Keep propeller vibration out of an FPV camera: this piece sits between the camera's right cheek and the cage. Coordinates in mm from the craft's centre plane (x) and centre (y forward), z from the ground.

- Cheek: aluminium, 0.8 thick, x 10 to 10.8, with two 2.5 holes at (y, z) 40/14.5 and 45/15.5. It must become one unit with your piece.
- Camera screws, heads 3.5 across on the cheek: pivot at 42.2/7.4; the upper one swings 14 above it, from upright to 40° back.
- Cage: recess floor at x 12.8, open behind and below, within y 23 to 56.2 and z 1.5 to 24.1. Two openings go through it, the upper between z 12.6 and 23.6, the lower between z 5.6 and 11; outlines come with the cage drawing.

No fasteners to the cage. The worst crash puts 3.4 N on each side in the cheek's plane, or 6.8 N on one side square to it. Outdoors, summer and winter, 1,000 a year.

Silicone stays soft in cold and heat. It is compression moulded on to the primed cheek, and flows into the cheek's two 2.5 mm holes, so the bond does not take sliding forces alone.

A flange fills the space between cheek and cage, 2 mm thick as fitted. It is moulded 0.15 mm proud of the recess floor. Two keys, 1 mm high and 0.15 mm oversize all round, enter the cage's openings. The squeeze holds everything in place without screws, the keys take the 3.4 N, and the flange takes the 6.8 N against the recess floor.

The camera's screws must clamp metal to metal, or the tilt would creep. So 3.7 mm wide ways for the heads run right down to the cheek, one round at the pivot and one curved through 40°. On the camera's side the silicone stays 0.2 mm behind the cheek's face and cannot hold the camera off it. A recess thins the flange to a 0.8 mm skin over part of the cheek. Its top edge lies at z 18.3, which leaves 1 mm of silicone below the curved way; at z 19.4 it would break into the way and leave a fin 0 to 0.15 mm thick. The lower key is left out below the pivot's way from y 40.8 to 43.6, where it would thin to 0.1 mm. Fin and thin key would both tear as the piece leaves the mould.

The part in CadQuery (millimetres):

```python
"""Camera insert right. Soft mount, moulded on to the cheek. Its flange and its two keys are oversize, so that the cage grips it."""

import math
import cadquery as cq

M2_CLEAR = 2.2
CAGE_X = 12.3
CAGE_T = 4
CAGE_BAR_T = 1.5
CAGE_WINDOWS = [[(29.8, 23.6, 1.1), (36.2, 12.6, 1.1), (54.3, 12.6, 1.1), (49.7, 22.9, 1.1), (44.4, 22.9, 0.5), (43.3, 23.6, 1.1)],
                [(37.1, 11, 1.1), (40.2, 5.6, 1.1), (44.2, 5.6, 1.1), (45.2, 7, 0.5), (53.4, 7, 1.1), (55.6, 8.8, 1.1), (54.6, 11, 1.1)]]
SEAT_WALL = [(45.2, 7, 0.5), (53.8, 7, 1.1), (56.2, 8.8, 1.1), (50, 22.9, 1.1), (46, 22.9, 0.5), (44.2, 24.1, 1.1), (40.8, 24.1, 1.1), (38.4, 23.6, 0)]
INSERT_FLANGE = [(27.1, 23.6, 0.6), (38, 4.7, 0.6), (45.2, 4.7, 0.6), *SEAT_WALL]
INSERT_RECESS = [(39.1, 18.3, 0.5), (41, 14.2, 0.5), (51.3, 14.2, 0.5), (49.4, 18.3, 0.5)]  # stays 1 mm from the curved way
INSERT_KEY_GAP = [(40.8, 5, 0), (43.6, 5, 0), (43.6, 7.4, 0), (40.8, 7.4, 0)]  # below the pivot's way, where the lower key would be too thin to mould
INSERT_KEY, INSERT_SKIN, INSERT_SETBACK, INSERT_SQUEEZE, HEAD_WAY = 1, 0.8, 0.2, 0.15, 3.7
CHEEK_T, CHEEK_MARGIN, CHEEK_LOBE, CHEEK_KEYS, CHEEK_KEY_D = 0.8, 1.9, (48, 15.5), [(40, 14.5), (45, 15.5)], 2.5
CAMERA_W = 20
CAMERA_SCREWS = 14
CAMERA_PIVOT = (42.2, 7.4)
CAMERA_TILT_MAX = 40


def side_plane(x):
    """A workplane (y, z) standing at x."""
    return cq.Workplane("YZ", origin=(x, 0, 0))


def beside(x, corners):
    """An outline from corners (y, z, radius), standing at x."""
    ends = []
    for k, (y, z, r) in enumerate(corners):
        p = cq.Vector(y, z)
        a, b = ((cq.Vector(*corners[n % len(corners)][:2]) - p).normalized() for n in (k - 1, k + 1))
        half = a.getAngle(b) / 2
        run = r / math.tan(half)
        ends.append((p + a * run, p + (a + b).normalized() * (r / math.sin(half) - r), p + b * run))
    wire = side_plane(x).moveTo(ends[-1][2].x, ends[-1][2].y)
    for (start, crown, end), corner in zip(ends, corners):
        wire = wire.lineTo(start.x, start.y)
        if corner[2]:
            wire = wire.threePointArc(crown, end)
    return wire.close()


def polar(r, angle):
    return r * math.cos(math.radians(angle)), r * math.sin(math.radians(angle))


CAGE_OUT = CAGE_X + CAGE_T / 2


def clamp_screw_at(tilt, reach=CAMERA_SCREWS):
    """Where the camera's upper screw stands, seen from the side."""
    return cq.Vector(*CAMERA_PIVOT) + cq.Vector(*polar(reach, 90 + tilt))


def screw_ways(x, width):
    """Pivot below, tilt slot above."""
    r = width / 2
    inner, outer = CAMERA_SCREWS - r, CAMERA_SCREWS + r
    start = clamp_screw_at(0, inner)
    return (
        side_plane(x)
        .moveTo(start.x, start.y)
        .threePointArc(clamp_screw_at(0) + cq.Vector(r, 0), clamp_screw_at(0, outer))
        .threePointArc(clamp_screw_at(CAMERA_TILT_MAX / 2, outer), clamp_screw_at(CAMERA_TILT_MAX, outer))
        .threePointArc(clamp_screw_at(CAMERA_TILT_MAX) + cq.Vector(*polar(r, 180 + CAMERA_TILT_MAX)), clamp_screw_at(CAMERA_TILT_MAX, inner))
        .threePointArc(clamp_screw_at(CAMERA_TILT_MAX / 2, inner), start)
        .close()
        .moveTo(*CAMERA_PIVOT)
        .circle(r)
    )


def make_camera_cheek(x):
    """The camera's screws clamp it to this plate, whose slot ends stop the tilt. It floats in the soft insert."""
    low, high = clamp_screw_at(CAMERA_TILT_MAX), clamp_screw_at(0)
    return (
        side_plane(x)
        .moveTo(low.x, low.y)
        .lineTo(*CAMERA_PIVOT)
        .lineTo(*CHEEK_LOBE)
        .lineTo(high.x, high.y)
        .threePointArc(clamp_screw_at(CAMERA_TILT_MAX / 2), low)
        .close()
        .offset2D(CHEEK_MARGIN)
        .extrude(CHEEK_T)
        .cut(side_plane(x).pushPoints(CHEEK_KEYS).circle(CHEEK_KEY_D / 2).extrude(CHEEK_T))
        .cut(screw_ways(x, M2_CLEAR).extrude(CHEEK_T))
    )


inside, cheek, bars = CAMERA_W / 2 + INSERT_SETBACK, CAMERA_W / 2 + CHEEK_T, CAGE_OUT - CAGE_BAR_T

soft_mount = beside(inside, INSERT_FLANGE).extrude(bars + INSERT_SQUEEZE - inside)
for window in CAGE_WINDOWS:
    soft_mount = soft_mount.union(beside(bars, window).offset2D(INSERT_SQUEEZE).extrude(INSERT_KEY))

result = (
    soft_mount
    .cut(beside(bars + INSERT_SQUEEZE, INSERT_KEY_GAP).extrude(INSERT_KEY))
    .cut(beside(cheek + INSERT_SKIN, INSERT_RECESS).extrude(CAGE_T))
    .cut(screw_ways(cheek, HEAD_WAY).extrude(CAGE_T))
    .cut(screw_ways(inside, M2_CLEAR).extrude(CAGE_T))
    .cut(make_camera_cheek(CAMERA_W / 2))
)
```
